Back half of a toy grabber's handle, split at Z 0; this half lies below. Datum: the arm's axis at the handle's mouth, X rearward, Y up. 200,000 a year.

- Arm: PVC tube 24.5 x 12 mm, corners 4.5, reaching X 24.5. At X 6.5 a 5.4 mm boss of the front half comes through it to Z −6.05, bored for a 2.6 x 8 screw with a 4.9 mm head.
- Wire: 1.6 mm, at Y 3.9, Z 0.
- Trigger: 12 mm thick, Y −36.3 to 24.3, rear face at X 77.5. Its two sliders are 2.6 mm thick, X 51 to 91, with outer edges at Y 31.45 and −43.85. It travels 22.5 mm rearward and must stop there.
- Front half: same outline, with a rebate 1.05 wide and 1.2 deep inside its edge.
- A child squeezes trigger against handle with 100 N; drops from 900 mm.
- Carton: 100 mm in Y.

ABS takes the knocks and cements to both the PVC arm and the other half. The half is an open shell with 2 mm walls and 3 degrees of draft outside, so it moulds in a straight pull. A tongue 0.95 mm thick and 1 high enters the front half's rebate, which lines up the halves and gives the cement a step to hold on.

The trigger's lands and stops are in this half alone, so no step at the seam can catch a slider. A land on each outer wall runs 0.25 mm from a slider, and ribs at X 50.4 and 113.5 stop it at both ends. If one rear rib takes a full 100 N on its 3 mm² or so, that is 33 MPa, still below what ABS yields at. Thin ribs with 0.04 mm of crush hold the arm without rattle, and the screw's head sinks into a recess from the back.

The model, in build123d:

```python
"""Handle back."""

import math
from functools import cache
from build123d import *

PALM, BACK = 1, -1
AXIS_HEIGHT = 46.7
WALL = 2
DRAFT, RIB_DRAFT = 3, 0.6
RIB = 1.1
LIP = 0.95
LIP_HEIGHT = 1
CLEARANCE = 2.9
RECESS = 5.3
BOSS, RECESS_BOSS, SEAT_FLOOR = 5.4, 7.6, 1.3
RELIEF = 0.6
RELIEF_SLOPE = 35
TUBE_WIDTH = 24.5
TUBE_DEPTH = 12
TUBE_RADIUS = 4.5
TUBE_FROM = 66
TUBE_LENGTH = 194
TUBE_PLAY, TUBE_CRUSH, BEARER_Y = 0.05, 0.04, 6.2
TUBE_SEAT = TUBE_DEPTH / 2 + TUBE_PLAY
NECK_SADDLES = (12, 22.5)
STROKE = 22.5
WIRE_Y = 3.9
WIRE_GUIDE = 2.4
RAIL = 1.3
SLIDE_PLAY = 0.25
HANDLE_X, HANDLE_DEPTH, HANDLE_EDGE, HANDLE_TOP = 235.5, 8.2, 2.3, 34.3
RAIL_TOP, RAIL_BOTTOM = 24.7, -36.7
HANDLE_OUTLINE = [
    (18, 14.2, 0), (18, -14.2, 0), (31.5, -14.2, 1.5), (45.8, -AXIS_HEIGHT, 3.2), (128.5, -AXIS_HEIGHT, 7), (133.3, -31, 26),
    (111.8, 11, 25), (113.5, 24, 8), (122, 28.2, 4), (124.2, HANDLE_TOP, 3.2), (47.8, HANDLE_TOP, 4), (37.5, 14.2, 1.5),
]
WINDOW_FRONT, WINDOW_REAR = 45.5, 102.2
HANDLE_WINDOW = [(WINDOW_FRONT, 11, 3), (WINDOW_FRONT, -15, 3), (55.5, RAIL_BOTTOM, 2), (WINDOW_REAR, RAIL_BOTTOM, 4), (WINDOW_REAR, RAIL_TOP, 4), (53.2, RAIL_TOP, 3)]
NECK_LENGTH, NECK_WIDTH, NECK_DEPTH, NECK_RADIUS, NECK_EDGE, NECK_SCREW_X = 28, 29.4, 9.3, 3.4, 0.8, 6.5
NECK_BANDS = [(6.5, 4, 0.45), (24, 4, 0.45)]
NECK_PANELS, NECK_PANEL_X, NECK_PANEL_LENGTH = [(0, 6), (5.4, 2.8), (-5.4, 2.8)], 16, 10.5
VENT_Y, VENT_PITCH, VENT_LENGTH, LINE = 9.3, 2.3, 3.2, 1.6
PLATE = [(29.5, 11.3, 1), (29.5, -5.5, 4), (42.3, -5.5, 1), (42.3, 11.3, 1)]
RAIL_PLATE = [(57, 31.5, 0), (57, 27.6, 0), (80, 27.6, 0), (83, 29.9, 0), (105, 29.9, 0), (105, 31.5, 0)]
PIPES = [[(29.5, -10.2), (34.2, -10.2), (48.6, -42.6), (83.5, -42.6)], [(41.3, -7.5), (41.3, -15.3), (51.3, -35.7)], [(57, -40.3), (83.5, -40.3)], [(42.3, 13.3), (49.6, 27)]]
RINGS = [(53.6, 29.4, 4.2), (108.7, 28.4, 6), (53.4, -39.5, 3.6)]
TICKS_X, TICKS_Y, TICK_LENGTH = 88, -41.7, 4.4
GRIP_PANEL = [(109.7, -0.5, 1.2), (109.7, -43.7, 1.2), (126, -43.7, 4), (129.6, -31.4, 22), (114, -0.5, 1.2)]
GRIP_RIBS, GRIP_RIB_Y, GRIP_PITCH, GRIP_RIB = 8, -22.2, 5.3, 3.8
SLIDER_FROM, SLIDER_LENGTH, SLIDER_THICKNESS, LAND, REST_PLAY, STOP_LENGTH = 51, 40, 2.6, 0.6, 0.6, 10
SLIDER_TO = SLIDER_FROM + SLIDER_LENGTH


def tan(degrees):
    return math.tan(math.radians(degrees))


def outline(corners, inset=0):
    """A polygon with a radius at each corner, drawn in by inset."""
    with BuildSketch() as shape:
        Polygon(*[corner[:2] for corner in corners], align=None)
        for x, y, radius in corners:
            if radius:
                fillet(shape.vertices().sort_by_distance((x, y, 0))[0], radius)
        if inset:
            offset(amount=-inset, kind=Kind.INTERSECTION)
    face = shape.face()
    return face if face.normal_at().Z > 0 else -face


def across(points, width=120):
    """A side profile of (x, z) points, drawn out across Y."""
    with BuildPart() as prism:
        with BuildSketch(Plane.XZ):
            Polygon(*points, align=None)
        extrude(amount=width / 2, both=True)
    return prism.part


def drafted(plan, side, height, angle):
    """Level plan shapes drawn out toward one side, with walls that lean in by angle."""
    solids = []
    for face in plan.faces():
        with BuildPart() as part:
            extrude(face, amount=height, dir=(0, 0, side))
            draft(part.faces().sort_by(Axis.Z)[1:-1], Plane(origin=face.center(), z_dir=(0, 0, side)), angle)
        solids.append(part.part)
    return solids


def rib(x0, x1, y0, y1, tip, root, draft=RIB_DRAFT):
    """A rib of these sizes at its tip, which thickens toward its root."""
    grow = 2 * abs(root - tip) * tan(draft)
    with BuildPart() as part:
        for z, more in ((tip, 0), (root, grow)):
            with BuildSketch(Plane.XY.offset(z)), Locations(((x0 + x1) / 2, (y0 + y1) / 2)):
                Rectangle(abs(x1 - x0) + more, abs(y1 - y0) + more)
        loft(ruled=True)
    return part.part


def post(x, y, diameter, tip, root, draft=RIB_DRAFT):
    """A boss or a core pin of this diameter at its tip, which thickens toward its root."""
    plane, height = Plane((x, y, tip), z_dir=(0, 0, root - tip)), abs(root - tip)
    if draft:
        return Solid.make_cone(diameter / 2, diameter / 2 + height * tan(draft), height, plane)
    return Solid.make_cylinder(diameter / 2, height, plane)


def screw_recess(x, y, seat, side):
    return post(x, y, RECESS, side * seat, side * 14, 1).fuse(post(x, y, CLEARANCE, side * (seat - SEAT_FLOOR), side * (seat + 1), 0))


def arch(x, half, height, radius, side, crown=0.0, foot=0.0):
    """A shell's section at x: drafted sides, round shoulders and a crowned or hollow face. It starts at foot past the seam."""
    def point(y, z):
        return Vector(x, y, side * z)

    corner, middle = point(half - height * tan(DRAFT), height), point(0, height + 2 * crown)
    right = [point(half + foot * tan(DRAFT), -foot), point(half - (height - radius) * tan(DRAFT), height - radius), corner, corner + (middle - corner).normalized() * radius]
    left = [Vector(p.X, -p.Y, p.Z) for p in right]
    round_weights = [1, math.sqrt(0.5), 1]
    return Wire([
        Edge.make_line(right[0], right[1]), Edge.make_bezier(*right[1:], weights=round_weights), Edge.make_bezier(right[3], middle, left[3]),
        Edge.make_bezier(*left[:0:-1], weights=round_weights), Edge.make_line(left[1], left[0]), Edge.make_line(left[0], right[0]),
    ])


def hoop(x, width, rise, half, height, radius, side, crown=0.0):
    """A raised ring with sloping flanks round the neck."""
    steps = ((-width / 2, -0.3), (-width / 4, rise), (width / 4, rise), (width / 2, -0.3))
    return Solid.make_loft([arch(x + dx, half + grow, height + grow, radius + grow, side, crown) for dx, grow in steps], ruled=True)


def tube_opening(x0, x1, play=TUBE_PLAY):
    with BuildPart() as opening:
        with BuildSketch(Plane.YZ.offset(x0)):
            RectangleRounded(TUBE_WIDTH + 2 * play, TUBE_DEPTH + 2 * play, TUBE_RADIUS + play)
        extrude(amount=x1 - x0)
    return opening.part


def saddle(x, side, half, root):
    """A crush rib that follows the tube's flanks and face"""
    return rib(x, x + RIB, -half, half, side * (LIP_HEIGHT + 0.3), root) - tube_opening(x - 1, x + RIB + 1, -TUBE_CRUSH)


def wire_guide(x, side):
    """Half of the wire's guide: a round-bottomed notch, open toward the other shell."""
    with BuildPart() as guide:
        with BuildSketch(Plane.YZ.offset(x)), Locations((WIRE_Y, -side * WIRE_GUIDE)):
            SlotOverall(3 * WIRE_GUIDE, WIRE_GUIDE, rotation=90)
        extrude(amount=3, both=True)
    return guide.part


def between(x0, x1, side, ramp=0):
    """The room between two drafted cross faces; with a ramp, the front face slopes back above the shoulder."""
    lean, shoulder, top, foot = tan(DRAFT), 8.5, 14, -8
    front = [(x0 + shoulder * lean, side * shoulder), (x0 + top * lean + ramp * 1.3, side * top)] if ramp else [(x0 + top * lean, side * top)]
    return across([(x0 + foot * lean, side * foot), *front, (x1 - top * lean, side * top), (x1 - foot * lean, side * foot)])


def neck_form(side, inset):
    half, lean = NECK_WIDTH / 2 - inset, tan(DRAFT)
    with BuildPart() as neck:
        extrude(Face(arch(-1, half, NECK_DEPTH - inset, NECK_RADIUS - inset, side)), amount=NECK_LENGTH + 2, dir=(1, 0, 0))
        add(between(inset, NECK_LENGTH - inset, side), mode=Mode.INTERSECT)
    return neck.part


@cache
def handle_form(side, inset=0.0):
    """The frame and the neck of one handle half, or all that lies deeper than inset under them."""
    depth = HANDLE_DEPTH - inset
    with BuildPart() as form:
        add(drafted(outline(HANDLE_OUTLINE, inset), side, depth, DRAFT))
        add(drafted(outline(HANDLE_WINDOW, -inset), side, depth, -DRAFT), mode=Mode.SUBTRACT)
        face = form.faces().sort_by(Axis.Z)[-1 if side == PALM else 0]
        fillet([edge for edge in face.edges() if edge.center().X > HANDLE_OUTLINE[0][0] + inset + 1], HANDLE_EDGE - inset)
        add(neck_form(side, inset))
    return form.part


def handle_rim(inset):
    with BuildSketch() as plan:
        add(outline(HANDLE_OUTLINE, inset))
        add(outline(HANDLE_WINDOW, -inset), mode=Mode.SUBTRACT)
        with Locations((NECK_LENGTH / 2, 0)):
            Rectangle(NECK_LENGTH - 2 * inset, NECK_WIDTH - 2 * inset)
    return plan.sketch


def pipe_outline(points):
    """A narrow strip along a line of points."""
    ways = [(Vector(b) - Vector(a)).normalized() for a, b in zip(points, points[1:])]
    mitres = [(a + b) / (1 + a.dot(b)) * (LINE / 2) for a, b in zip([ways[0], *ways], [*ways, ways[-1]])]
    left, right = ([(x - way * m.Y, y + way * m.X, 0) for (x, y), m in zip(points, mitres)] for way in (1, -1))
    return outline(left + right[::-1])


def ring(x, y, diameter, z, side):
    """A raised ring on a face at z."""
    slope = RELIEF * tan(RELIEF_SLOPE)
    outer, inner = diameter / 2, diameter / 2 - LINE + 0.3
    with BuildPart() as part:
        with BuildSketch(Plane.XZ):
            Polygon((inner, 0), (outer, 0), (outer - slope, side * RELIEF), (inner + slope, side * RELIEF), align=None)
        revolve(axis=Axis.Z)
    return part.part.moved(Pos(x, y, z))


@cache
def handle_skin(side):
    """The outside of one handle half as a solid, with its plates, pipes, rings, vents and ribbed grip."""
    face, neck_face = Plane.XY.offset(side * HANDLE_DEPTH), Plane.XY.offset(side * NECK_DEPTH)
    with BuildPart() as skin:
        add(handle_form(side))
        fillet([edge for edge in skin.faces().sort_by(Axis.X)[0].edges() if abs(edge.center().Z) > 0.1], NECK_EDGE)
        for x, width, rise in NECK_BANDS:
            add(hoop(x, width, rise, NECK_WIDTH / 2, NECK_DEPTH, NECK_RADIUS, side))
        with BuildSketch(face, mode=Mode.PRIVATE) as plates:
            add([outline(PLATE), outline(RAIL_PLATE), *[pipe_outline(pipe) for pipe in PIPES]])
            with Locations((TICKS_X, TICKS_Y)), GridLocations(VENT_PITCH, 0, 3, 1):
                Rectangle(LINE, TICK_LENGTH)
        add(drafted(plates.sketch, side, RELIEF, RELIEF_SLOPE))
        add([ring(x, y, diameter, side * HANDLE_DEPTH, side) for x, y, diameter in RINGS])
        with BuildSketch(face, mode=Mode.PRIVATE) as panel:
            add(outline(GRIP_PANEL))
        add(drafted(panel.sketch, -side, RELIEF, RELIEF_SLOPE), mode=Mode.SUBTRACT)
        with BuildPart(mode=Mode.PRIVATE) as grip:
            with BuildSketch(Plane.YZ.offset(WINDOW_REAR)), Locations((GRIP_RIB_Y, side * (HANDLE_DEPTH - RELIEF))), GridLocations(GRIP_PITCH, 0, GRIP_RIBS, 1):
                Ellipse(GRIP_RIB / 2, RELIEF + 0.3)
            extrude(amount=40)
            with BuildSketch(face):
                add(outline(GRIP_PANEL, 0.9))
            extrude(amount=2, both=True, mode=Mode.INTERSECT)
        add(grip.part)
        with BuildSketch(neck_face, mode=Mode.PRIVATE) as vents:
            for y, width in NECK_PANELS:
                with Locations((NECK_PANEL_X, y)):
                    RectangleRounded(NECK_PANEL_LENGTH, width, 0.8)
            with Locations((NECK_PANEL_X, 0)), GridLocations(VENT_PITCH, 2 * VENT_Y, 5, 2):
                Rectangle(LINE, VENT_LENGTH)
        add(drafted(vents.sketch, side, RELIEF, RELIEF_SLOPE))
        if side == BACK:
            add(screw_recess(NECK_SCREW_X, 0, TUBE_SEAT + SEAT_FLOOR, side), mode=Mode.SUBTRACT)
        else:
            add(post(NECK_SCREW_X, 0, RECESS, NECK_DEPTH + RELIEF + 0.3, NECK_DEPTH - 0.1, RELIEF_SLOPE))
            add(post(NECK_SCREW_X, 0, RECESS - 2, NECK_DEPTH + 0.2, NECK_DEPTH + 2, RELIEF_SLOPE), mode=Mode.SUBTRACT)
    return skin.part


def slider_tracks():
    """For the upper and the lower rail: the window's edge, the inside of the outer wall, and the way outward."""
    return (RAIL_TOP, HANDLE_TOP - WALL, 1), (RAIL_BOTTOM, WALL - AXIS_HEIGHT, -1)


def handle_openings(side):
    """The mouth for the tube, the wire's guide, and the two slots in which the trigger's sliders run."""
    x0, x1, depth = SLIDER_FROM - REST_PLAY - 0.5, WINDOW_REAR + WALL + 0.6, SLIDER_THICKNESS / 2 + SLIDE_PLAY
    slots = [rib(x0, x1, edge - way * 1.5, edge + way * (WALL + 0.6), side * depth, -side * 2, 0) for edge, _, way in slider_tracks()]
    return [tube_opening(-2, WALL + 0.8), wire_guide(WINDOW_FRONT - 1, side), *slots]


def handle_fittings(side):
    """Tube bearers and saddles, and the screw boss, inside one handle half"""
    root, tube_end = side * (NECK_DEPTH - WALL + 0.3), TUBE_FROM + TUBE_LENGTH - HANDLE_X
    with BuildPart() as ribs:
        for way in (1, -1):
            add(rib(1.5, tube_end + 2, way * BEARER_Y, way * (BEARER_Y + RIB), side * TUBE_SEAT, root))
        add([saddle(x, side, NECK_WIDTH / 2 - WALL + 0.3, root) for x in NECK_SADDLES])
        add(post(NECK_SCREW_X, 0, RECESS_BOSS if side == BACK else BOSS, -TUBE_SEAT, root))
    return ribs.part


def trigger_guides():
    """In the back half, a land on each outer wall guides a slider clear of the seam, and ribs stop it at both ends"""
    root, front, rear = WALL - HANDLE_DEPTH - 0.3, SLIDER_FROM - REST_PLAY, SLIDER_TO + STROKE + 0.02
    with BuildPart() as ribs:
        for _, wall, way in slider_tracks():
            add(rib(front - STOP_LENGTH, rear, wall - way * LAND, wall + way * LIP, LIP_HEIGHT, root))
            y0, y1 = wall - way * (LAND + 1.6), wall - way * (LAND + 1.6 + RAIL)
            add([rib(front - STOP_LENGTH, front, y0, y1, LIP_HEIGHT, root), rib(rear, rear + STOP_LENGTH, y0, y1, LIP_HEIGHT, root)])
        extrude(handle_rim(WALL - LIP / 2), amount=HANDLE_DEPTH, both=True, mode=Mode.INTERSECT)
    return ribs.part


with BuildPart() as half:
    add(handle_skin(BACK))
    add(handle_form(BACK, WALL), mode=Mode.SUBTRACT)
    with BuildSketch():
        add(handle_rim(WALL - LIP))
        add(handle_rim(WALL), mode=Mode.SUBTRACT)
        Rectangle(2 * NECK_SCREW_X, NECK_WIDTH - 2 * WALL, mode=Mode.SUBTRACT)
    extrude(amount=LIP_HEIGHT)
    add(handle_openings(BACK), mode=Mode.SUBTRACT)
    add([handle_fittings(BACK), trigger_guides()])
    add(screw_recess(NECK_SCREW_X, 0, TUBE_SEAT + SEAT_FLOOR, BACK), mode=Mode.SUBTRACT)

result = half.part
```
